Please design the beam that closes each end of a spraying drone's welded frame. Datum: the beam's middle, x along it, y outward from the electronics bay.

At x = ±128 it meets the corner arm stubs, 40 x 40 x 2 mm aluminium box, whose axes sweep 10 degrees toward +y. A third stub of the same section is welded square to the outer face at x = 0. Each corner arm brings up to 166 N m of upward bending; the middle one twists the beam with 131 N m.

The middle motor lead goes straight through, in a grommet for a 28 mm hole. The corner ones come along the stubs and turn into the bay at x = ±93, in oval grommets for 24 x 42 mm.

A deck is held on top by M4 screws at x = ±52, y = -10. A manifold hangs below on M4 screws at x = -6 and -26, y = 0. Outdoor use, wet with chemicals. 600 a year.

The beam continues the stubs' 40 x 40 x 2 mm box in 6061-T6, so walls meet walls at the welds. It is sawn and drilled, its slots are milled, and it is then anodised with the welded frame. Each end is cut at 5 degrees, half the 10 degree sweep, so both sides of the corner joint have the same outline.

The 28 mm hole goes through both upright walls at mid-height, where vertical bending stresses them least. A manifold screw hole also cuts the section there, to 2,910 mm³, so 166 N m gives 57 MPa, low enough beside welds. The middle stub's twist, shared by both halves, adds 11 MPa of shear where the box is whole. The two 42 x 24 mm slots are cut in the bay wall only, but they open the box to that twist: its walls warp, which puts up to 54 MPa on the slots' edges. With 29 MPa from bending at the same place that makes 83 MPa, the highest stress in the beam. The slots end about 15 mm from the corner welds, where softened 6061-T6 yields at about 110 MPa, so they hold, but should not be made longer or higher.

A screw cannot be reached from inside a closed box, and a 2 mm wall is thin for an M4 thread. The four screw places are therefore 6 mm holes with a small countersink for flush rivet nuts, two on top and two below.

The part in CadQuery (millimetres):

```python
"""End beam."""

import math
import cadquery as cq


def tan(a): return math.tan(math.radians(a))


BOTH = (1, -1)
RIVET_HOLE = 6
RIVET_HEAD = 7
BEAM = 40
BEAM_WALL = 2
END_X, KNEE_Y, SWEEP = 380, 128, 10
LEAD_WAY, ARM_SLOT_Y = 24, (84, 102)  # cable ways
PLUG_WAY = 28
MANIFOLD_Y = 16
MANIFOLD_SCREW_Y = 10
DECK_EAR_X = 370
DECK_EAR_Y = 52

mitre = BEAM / 2 * tan(SWEEP / 2)
piece = (
    cq.Workplane("XY", origin=(0, 0, -BEAM / 2))
    .polyline([
        (-KNEE_Y - mitre, -BEAM / 2),
        (KNEE_Y + mitre, -BEAM / 2),
        (KNEE_Y - mitre, BEAM / 2),
        (-KNEE_Y + mitre, BEAM / 2),
    ])
    .close()
    .extrude(BEAM)
    .edges("|X")
    .fillet(BEAM_WALL)
)
piece = piece.cut(cq.Workplane("XY").box(2 * KNEE_Y + BEAM, BEAM - 2 * BEAM_WALL, BEAM - 2 * BEAM_WALL))

# slots in the -y wall
x0, x1 = ARM_SLOT_Y
slots = (
    cq.Workplane("XZ")
    .pushPoints([(s * (x0 + x1) / 2, 0) for s in BOTH])
    .slot2D(x1 - x0 + LEAD_WAY, LEAD_WAY)
    .extrude(BEAM)
)
plug_way = cq.Workplane("XZ").circle(PLUG_WAY / 2).extrude(BEAM, both=True)
piece = piece.cut(slots).cut(plug_way)

top = cq.Workplane("XY", origin=(0, 0, BEAM / 2))
bottom = cq.Workplane(cq.Plane(origin=(0, 0, -BEAM / 2), xDir=(1, 0, 0), normal=(0, 0, -1)))
piece = (
    piece.copyWorkplane(bottom)
    .pushPoints([(s * MANIFOLD_SCREW_Y - MANIFOLD_Y, 0) for s in BOTH])
    .cskHole(RIVET_HOLE, RIVET_HEAD, 90, depth=2 * BEAM_WALL)
    .copyWorkplane(top)
    .pushPoints([(s * DECK_EAR_Y, DECK_EAR_X - END_X) for s in BOTH])
    .cskHole(RIVET_HOLE, RIVET_HEAD, 90, depth=2 * BEAM_WALL)
)

result = piece
```
